Each of a drone's two satellite receivers rides on top of a slim mast, and needs something to sit on. The mast is a solid aluminium rod, 6 mm across, cut square. The receiver is a round puck of 40 g. Its underside is flat over 45 mm and has no screw holes, so it goes on with foam tape. It must sit level, and no more than 10 mm above the rod's end.

There is a compass inside the puck, so nothing magnetic may come near it. Its lead leaves at the side and runs down the mast. Loads are small: a 3 g landing is 1.2 N, plus wind and the odd knock from a sleeve. It stands in sun, rain and spray. We use 600 a year.

Tape needs area, and a rod needs depth to stand square. A small mushroom gives both, turned in one piece from 6061, which doesn't disturb the compass.

The disc is 34 mm across and 2 mm thick, so it stays within the puck's flat and offers about 900 mm² to the tape, ample for a puck of 40 g.

The stem below tapers from 14 to 9 mm. Its blind bore is 6.1 mm wide and 9 mm deep, one and a half times the rod's diameter, which keeps the puck level while the adhesive sets in the 0.05 mm all round. At the mouth 1.45 mm of wall remains. Above the drill's point there are about 2 mm of metal, so no water comes in from above.

The whole is 13 mm high and puts the puck 4 mm above the rod's end. It is tumbled and anodised.

CAD program (CadQuery, mm):

```python
"""Mast head."""

import cadquery as cq

MAST_D = 6
HEAD_D = 34
HEAD_H = 13
HEAD_SEAT = 9

MAST_BORE = MAST_D + 0.1
HEAD_PROFILE = [(4.5, 0), (7, HEAD_H - 2), (HEAD_D / 2, HEAD_H - 2), (HEAD_D / 2, HEAD_H)]
# the mast's blind bore, with the drill's cone
BORE_PROFILE = [(0, HEAD_SEAT + 0.3 * MAST_BORE), (MAST_BORE / 2, HEAD_SEAT), (MAST_BORE / 2, 0)]


def make_mast_head():
    return (
        cq.Workplane("XZ")
        .polyline([*HEAD_PROFILE, (0, HEAD_H), *BORE_PROFILE])
        .close()
        .revolve(360, (0, 0, 0), (0, 1, 0))
    )


result = make_mast_head()
```
